Needed: the piece that holds a wrist bearing up in its case, on the moving platform of a picking robot. 100 a year.

- Bearing: 55 outside. Its outer ring stands 0.2 proud of the case and may be touched only outside a diameter of 48.
- Case: a flat boss, 72 across, with six M3 threads on a 64 circle, the first at 0°.
- Through the middle turns a collar of 37.
- A flange, 76 across, turns 4 mm below the bearing's lower face. Nothing may touch it.
- A 3 mm gauge pin passes through at 90°, radius 32, when the wrist is zeroed.
- Load: 200 N downward and a moment of 27 N m from the item carried.

With 4 mm between bearing and flange, a flat ring 3 thick leaves 1 mm of running gap. The screws must then lie flush, so their holes are countersunk 1.9 deep, which still leaves metal under the cone.

The inner diameter is 48, the limit for touching the outer ring, and clears the turning collar by 5.5. The outside matches the boss at 72. Because the bearing stands proud, the ring meets it first. The screws pull 5 mm outside the bearing's edge, so they dish the ring, and from about 0.3 kN each its rim bears on the case too. The rim lies 4 mm outside the screws, so of any further pull the bearing gets 4/9.

The moment puts at most 4 × 27/(6 × 0.064) = 281 N on one screw, and the pull adds 33. An M3 tightened to 0.6 N m clamps with about 1 kN, of which 0.3 + 0.7 × 4/9 = 0.6 kN reaches the bearing. At the bearing's edge, where the ring touches it 54 across, the load is 4 × 27/(6 × 0.054) + 33 = 366 N for each screw, so the bearing stays seated.

The outline is cut by laser from 6061 sheet, which is light on a moving platform. The holes are drilled and countersunk in a jig. The gauge pin gets a hole of 3.4, so the ring can't disturb the zero.

CAD program (CadQuery, mm):

```python
"""Bearing retainer. Holds the spindle bearing's outer ring against the case's ledge.
The origin is on the ring's lower face, toward the flange; the bearing's lower face is at z = 3."""

import cadquery as cq

CLEAR = {3: 3.4, 4: 4.5, 5: 5.5, 6: 6.6, 8: 9, 10: 11}
CRB3010_OUTER_SHOULDER = 48  # crossed rollers, sealed: bears a moment of 175 N m
CASE_BOSS = 72
RETAINER_T, RETAINER_CIRCLE = 3, 64
WRIST_GAUGE = 3


def countersunk(places, d):
    """Clearance for an ISO 10642 screw."""
    return places.cskHole(CLEAR[d], 2 * 1.12 * d, 90)


ROTATE_GAUGE = (0, RETAINER_CIRCLE / 2)

part = (
    cq.Workplane("XY")
    .circle(CASE_BOSS / 2)
    .circle(CRB3010_OUTER_SHOULDER / 2)
    .extrude(RETAINER_T)
)
part = countersunk(
    part.faces("<Z")
    .workplane(origin=(0, 0, 0))
    .polarArray(RETAINER_CIRCLE / 2, 0, 360, 6),
    3,
)
part = (
    part.faces(">Z")
    .workplane(origin=(0, 0, RETAINER_T))
    .pushPoints([ROTATE_GAUGE])
    .hole(CLEAR[WRIST_GAUGE])
)

result = part
```
